Woven sacks of up to 35 kg, at least 200 mm wide and dusty, hang from this cup on a robot arm, at a working vacuum of 60 kPa; it should pull with three times their weight, and be light. From the centre of its flat top, it is screwed to a steel plate, 92 mm square, with four M8 threads at ±24 mm and a 24 mm air port, while two M10 × 1 hose fittings go in at (57, −14) and (−57, 14). At the bottom it takes a glued foam ring 8 mm thick, and inside that a removable 2 mm screen with a 0.5 mm filter mesh, whose M4 screw heads, 2.2 high, must not touch the sack; production is 300 a year.

Three times 35 kg is 1,030 N, and 60 kPa needs a 148 mm circle for that. I make the opening 156 mm, which pulls 1,150 N. An 11 mm rim round it gives the foam enough width to glue, and brings the outside to 178 mm, inside the narrowest sack.

The cup is turned from 6061-T6, 46 mm high. A 12 mm roof gives the hose fittings full threads and spreads the pull of the four M8 screws. Below it a room of 132 mm lets air flow from the whole screen to the port. At 178 mm over the full height, the wall round that room would be 23 mm thick, far more than it needs, and the cup would weigh 1.7 kg, which is not light. So its outside is turned down to 158 mm above the lowest 10 mm: that saves 0.5 kg, and leaves 13 mm of wall, with 5.5 mm outside the screen's threads. The cup weighs 1.2 kg.

The step from 156 to 132 mm is the screen's ledge, 12 mm wide, with four M4 threads in the middle of it on a 143 mm circle. It lies 5 mm up from the rim: screen, mesh and screw heads take 2 + 0.5 + 2.2 = 4.7, so nothing stands out of the rim. The sack touches the heads all the same: the vacuum flattens the foam and draws the sack up onto the mesh, and the heads stand 2.2 mm below that. So I ask the screen's designer for countersunk M4 screws, 2.5 mm high, in 10 mm countersinks through mesh and screen, which sink them 0.5 mm. That is the whole thickness of the mesh, so the heads no longer hold it, and it must be spot-welded to the screen; both are stainless steel. The heads then reach 0.5 mm into the ledge, where they are 5 mm wide, so its threads have 6 mm countersinks, without which the heads could seat there and leave the screen loose. The holes are drilled and tapped from both sides after turning.

The part in CadQuery (millimetres):

```python
"""Suction cup."""

import math
import cadquery as cq

DRILL_POINT = 140


def corners(x, y):
    return [(x, y), (-x, y), (-x, -y), (x, -y)]


CUP_D = 178
CUP_BODY_D, CUP_RIM_H = 158, 10  # turned down above the rim, to save weight
CUP_H = 46
CUP_ROOF = 12
CUP_ROOM = 132
CUP_MOUTH = 156
CUP_SPOTS, SUCTION_PORT = corners(24, 24), 24
CUP_HOLE_D = 9  # M8 clearance
CUP_TAP_AT, BLOW_TAP_AT = (57, -14), (-57, 14)
CUP_TAP_D = 10  # M10 x 1
SCREEN_STEP = 5
SCREEN_CIRCLE = 143
SCREEN_THREAD_D, SCREEN_THREAD_DEPTH = 4, 9
SCREEN_PILOT_D, SCREEN_PILOT_DEPTH = 3.3, 10.4
SCREEN_DISH = 6  # 90 degree countersinks that keep the screws' heads off the ledge

LEAD, BORE_LEAD = 1, 0.5

# Outside, less the stepped bore
cup = (
    cq.Workplane("XZ")
    .polyline([
        (CUP_D / 2 - LEAD, -CUP_H),
        (CUP_D / 2, LEAD - CUP_H),
        (CUP_D / 2, CUP_RIM_H - CUP_H),
        (CUP_BODY_D / 2, CUP_RIM_H - CUP_H),
        (CUP_BODY_D / 2, -LEAD),
        (CUP_BODY_D / 2 - LEAD, 0),
        (SUCTION_PORT / 2 + BORE_LEAD, 0),
        (SUCTION_PORT / 2, -BORE_LEAD),
        (SUCTION_PORT / 2, -CUP_ROOF),
        (CUP_ROOM / 2, -CUP_ROOF),
        (CUP_ROOM / 2, SCREEN_STEP - CUP_H),
        (CUP_MOUTH / 2, SCREEN_STEP - CUP_H),
        (CUP_MOUTH / 2, BORE_LEAD - CUP_H),
        (CUP_MOUTH / 2 + BORE_LEAD, -CUP_H),
    ])
    .close()
    .revolve(360, (0, 0, 0), (0, 1, 0))
)

# Holes through the roof
cup = (
    cup.faces(">Z").workplane(origin=(0, 0, 0))
    .pushPoints(CUP_SPOTS).hole(CUP_HOLE_D, CUP_ROOF)
)
cup = (
    cup.faces(">Z").workplane(origin=(0, 0, 0))
    .pushPoints([CUP_TAP_AT, BLOW_TAP_AT]).hole(CUP_TAP_D, CUP_ROOF)
)

# Countersunk blind threads in the screen's ledge
tip = SCREEN_PILOT_D / 2 / math.tan(math.radians(DRILL_POINT / 2))
screen_thread = (
    cq.Workplane("XZ")
    .polyline([
        (0, 0),
        (SCREEN_DISH / 2, 0),
        (SCREEN_THREAD_D / 2, (SCREEN_DISH - SCREEN_THREAD_D) / 2),
        (SCREEN_THREAD_D / 2, SCREEN_THREAD_DEPTH),
        (SCREEN_PILOT_D / 2, SCREEN_THREAD_DEPTH),
        (SCREEN_PILOT_D / 2, SCREEN_PILOT_DEPTH),
        (0, SCREEN_PILOT_DEPTH + tip),
    ])
    .close()
    .revolve(360, (0, 0, 0), (0, 1, 0))
    .val()
)
screen_threads = (
    cq.Workplane("XY", origin=(0, 0, SCREEN_STEP - CUP_H))
    .polarArray(SCREEN_CIRCLE / 2, 45, 360, 4)
    .eachpoint(lambda place: screen_thread.moved(place), useLocalCoordinates=True)
)

result = cup.cut(screen_threads)
```
